At each end of a toy's crank shaft, one piece must move two levers. The front leg's eye has to circle at 1.3 mm radius, and the eye of a link to the rear leg at 1.1 mm, exactly opposite. On the other side of the toy both motions are half a turn later. Along the shaft from the toy's middle plane, the gearbox ends at 9.1 mm, the link's eye (7.0 mm bore) lies from 9.3 to 10.6 mm, the leg's eye (7.4 mm bore) from 11.8 to 14.0 mm, and a fixed plate begins at 14.1 mm. Beyond 6.5 mm from its eye's centre, the link thickens outward to 11.4 mm, up a slope that ends 7.0 mm from that centre. The steel shaft ends at 13.0 mm; it is 3.0 mm across and 2.5 mm over a flat that faces the same way along its length. Both eyes are greased acetal. The shaft turns at 150 rpm, and a forced leg puts up to 50 N on the link's eye and 41 N on the leg's. 400,000 are needed a year.

The flat decides the layout. With both throws parallel to it, the same moulding turned round for the other end gives the opposite motion, so one tool serves both sides.

The lobes are 6.8 mm for the link and 7.2 mm for the leg, which leaves about 0.8 mm of wall at the thin side of each. The lobe's chamfer leaves the link's eye 1.2 mm to bear on; 50 N over 6.8 × 1.2 mm is 6.1 MPa, modest for greased nylon on acetal. A 10.2 mm flange, 0.9 mm thick, keeps the two eyes apart.

The D-shaped bore is 0.05 mm tight and has a tapered mouth. It is blind, with its floor at 13.0 mm, so the piece is pressed on until it stops and nobody has to measure. The closed end also keeps the shaft from wandering.

Nylon is moulded with one lobe in each half of the tool, parted at the flange, where the gate lies clear of both running surfaces. The gate must sit on the rim at the link lobe's side: there its stub has 2.6 mm to the thick part of the link, but on the leg lobe's side only 0.4 mm.

CAD program (CadQuery, mm):

```python
"""Eccentric. Two lobes half a turn apart: the outer carries the front leg, the inner drives the link to the rear leg. It is pressed on to the floor of its bore."""

import math
import cadquery as cq

PRESS = 0.05
LEAD_IN = 0.3
THROW = 1.3
LINK_THROW = 1.1
CASE_BOSS_X = 9.1
LINK_X = (9.3, 10.6)
CARRIER_X = (11.8, 14.0)
LINK_LOBE = 6.8
LEG_LOBE = 7.2
CRANK_D, CRANK_FLAT, CRANK_L = 3.0, 2.5, 26.0  # D-shaft


def at_z(z):
    return cq.Workplane("XY", origin=(0, 0, z))


def crank_section(z, grow=0.0):
    """The D of the crank shaft, with its flat toward +y."""
    r = (CRANK_D + grow) / 2
    flat = CRANK_FLAT - (CRANK_D - grow) / 2
    half = math.sqrt(r**2 - flat**2)
    return at_z(z).moveTo(-half, flat).threePointArc((0, -r), (half, flat)).close()


link_lobe = (
    at_z(CASE_BOSS_X + 0.1)
    .center(-LINK_THROW, 0)
    .circle(LINK_LOBE / 2)
    .extrude(LINK_X[1] - CASE_BOSS_X + 0.05)
)
disc = (
    at_z(LINK_X[1] + 0.15)
    .circle((LEG_LOBE + 2 * THROW + 0.4) / 2)
    .extrude(CARRIER_X[0] - LINK_X[1] - 0.3)
)
leg_lobe = (
    at_z(CARRIER_X[0] - 0.15)
    .center(THROW, 0)
    .circle(LEG_LOBE / 2)
    .extrude(CARRIER_X[1] - CARRIER_X[0])
)
lead_in = cq.Solid.makeLoft(
    [
        crank_section(CASE_BOSS_X + 0.1, LEAD_IN).val(),
        crank_section(CASE_BOSS_X + 0.1 + LEAD_IN, -PRESS).val(),
    ],
    True,
)

eccentric = (
    link_lobe.union(disc)
    .union(leg_lobe)
    .faces("<Z or >Z")
    .edges()
    .chamfer(0.2)
    .cut(crank_section(CRANK_L / 2, -PRESS).extrude(-CRANK_L / 2))
    .cut(cq.Workplane(obj=lead_in))
)

result = eccentric
```
